In the neck of a hand-turned valve, a PTFE packing seals round an 8 mm stem, and this piece supports the packing from below. It lies on the neck's rim, whose flat runs from 14.5 to 17 mm across; the packing, 17.3 mm across, will be recessed to suit it and must still reach the rim outside it. The stem's collar, with a flat top 12.4 mm across, comes up against its underside at the end of travel and can push with 1.8 kN while turning. Tightening the packing presses down with about 1.7 kN. It is always wet when the valve is open. 50,000 a year are needed.

This ring bridges the open neck and takes a turning collar, so it is stainless steel 304, pierced and blanked from strip and then tumbled to take off the burrs.

At 15.5 mm across it rests on 0.5 mm of the rim all round and leaves about 0.7 mm of flat outside it, where the packing can seal. The 8.3 mm hole clears the stem by 0.15 mm a side, a narrow gap for PTFE to creep into.

It is a plain flat ring, 1.21 mm thick. When the collar pushes up with 1.8 kN, the ring spreads the load over about 135 mm² of packing, or 13 MPa.

CAD program (FreeCAD, mm):

```python
"""Support washer."""

import FreeCAD as App
import Part
from FreeCAD import Vector

SUPPORT_D, SUPPORT_HOLE, SUPPORT_T = 15.5, 8.3, 1.21  # lies on the neck's rim
outside = SUPPORT_D
hole = SUPPORT_HOLE
thickness = SUPPORT_T

result = Part.makeCylinder(outside / 2, thickness).cut(Part.makeCylinder(hole / 2, thickness))
Part.show(result)
```
